Design the roof and back of the housing on a laser cutter's carriage, 100 a year. Take x from the beam's middle, y from the carriage's middle, and heights from the underside of the carriage plate. Side walls stand with their inner faces at y ±103 and bring M5 screws at (x -150, height 70), (-150, 260) and (170, 300). The carriage plate ends at x -163, with M5 threads at y ±60, height 10. A servo inside reaches height 300, and a slide moves up and down with its back at x 228. Cables and hoses come in from behind at y 50, height 170, through a space of about 70 x 100 mm, and leave upward at x -118 through one of 35 x 70 mm. Two cable-carrier brackets will be fixed on it; lines of about 5 kg, stopped from 1 m/s within 25 mm by a buffer, pull them with 100 N on average and about 200 N at the peak.

The brackets pull on roof and back together, so I make both from one sheet with a bend between them: 2 mm 5052-H32, laser-cut and folded. It is light, and the brackets can be TIG welded to it.

The top lies at height 315, which leaves 13 mm over the servo. The roof ends at x 224, 4 mm short of the slide. The back goes down to height 0 and is screwed to the carriage plate, which takes the 200 N.

Lips turn in along both sides of roof and back. They stiffen the sheet and carry the side walls. Their holes are 6.4 mm, for pressed-in M5 nuts, as nobody can hold a nut inside once the housing is shut. The lips stop short of the corner, so that the main bend stays free.

The windows are 80 x 110 mm in the back and 45 x 80 mm in the roof. Their 10 mm corners take an edge grommet.

CAD program (OpenSCAD, mm):

```openscad
// Carriage roof. Roof and back in one, with lips that the sides are screwed to;
// the lines come in at the back and leave through the roof.
// z = 0 is the top of the roof, at height 315.

$fn = 96;
eps = 0.1;

SIDES = [-1, 1];
CLEAR_5 = 5.5;
CLINCH_HOLE = 6.4;
SHEET = 2;
GUIDE_HEIGHT = 30;
GANTRY_X = 1410;
PLATE = 20;
BEAM_TOP = 960;
CARRIAGE_Z = BEAM_TOP + GUIDE_HEIGHT;
CARRIAGE_REAR = -163;
SHELL_SCREW_Y = 60;
CABLE_WINDOW = [50, 1160];
BACK_WINDOW = [80, 110];
ROOF_WINDOW = [45, 80];
ROOF_SCREWS = [[-150, 1060], [-150, 1250], [170, 1290]];
SHELL_HALF = 103;
SHELL_REAR = CARRIAGE_REAR - SHEET;
SHELL_TOP = 1305;
ROOF_END = 224;
Z_CARRIER_RADIUS = 190;
Z_LOOP_X = GANTRY_X + 75.5;

ARCH_FOOT_X = Z_LOOP_X - Z_CARRIER_RADIUS - GANTRY_X;
ROOF_WINDOW_X = ARCH_FOOT_X - 4;
WINDOW_RADIUS = 10;
LIP = 20;

// From the sharp corner of the sketched face to the start of a bend of one thickness' radius.
bend = 2 * SHEET;
rear = SHELL_REAR + bend;
half = SHELL_HALF - bend;
high = SHELL_TOP - CARRIAGE_Z - bend;

// Section of a sheet along +x, with its outer face on y = 0; it bends down at x = 0 into a flange.
module fold(sheet, length, t = SHEET) {
    step = 360 / $fn;
    polygon(concat(
        [[sheet, 0]],
        [for (a = [90 : step : 180]) [2 * t * cos(a), 2 * t * (sin(a) - 1)]],
        [[-2 * t, -2 * t - length], [-t, -2 * t - length]],
        [for (a = [180 : -step : 90]) [t * cos(a), t * sin(a) - 2 * t]],
        [[sheet, -t]]
    ));
}

module window(size) {
    linear_extrude(SHEET + 2 * eps)
        offset(r = WINDOW_RADIUS)
            square([size[0] - 2 * WINDOW_RADIUS, size[1] - 2 * WINDOW_RADIUS], center = true);
}

module lips() {
    // along the roof
    translate([rear + 40, -half, 0])
        rotate([90, 0, 90])
            linear_extrude(ROOF_END - 24 - (rear + 40))
                fold(eps, LIP);
    // along the back
    translate([SHELL_REAR, -half, -bend - (high - 40)])
        rotate([0, 0, 90])
            linear_extrude(high - 40 - 30)
                fold(eps, LIP);
}

difference() {
    union() {
        // roof and back
        translate([rear, 0, 0])
            rotate([90, 0, 0])
                linear_extrude(2 * half, center = true)
                    fold(ROOF_END - rear, high);
        lips();
        mirror([0, 1, 0]) lips();
    }

    // screws of the sides
    for (p = ROOF_SCREWS)
        translate([p[0], 0, p[1] - SHELL_TOP])
            rotate([90, 0, 0])
                cylinder(d = CLINCH_HOLE, h = 2 * SHELL_HALF + 2 * eps, center = true);

    // roof window
    translate([ROOF_WINDOW_X, 0, -SHEET - eps])
        window(ROOF_WINDOW);

    // back window
    translate([SHELL_REAR - eps, CABLE_WINDOW[0], CABLE_WINDOW[1] - SHELL_TOP])
        rotate([90, 0, 90])
            window(BACK_WINDOW);

    // screws into the carriage plate
    for (side = SIDES)
        translate([SHELL_REAR - eps, side * SHELL_SCREW_Y, CARRIAGE_Z + PLATE / 2 - SHELL_TOP])
            rotate([0, 90, 0])
                cylinder(d = CLEAR_5, h = SHEET + 2 * eps);
}
```
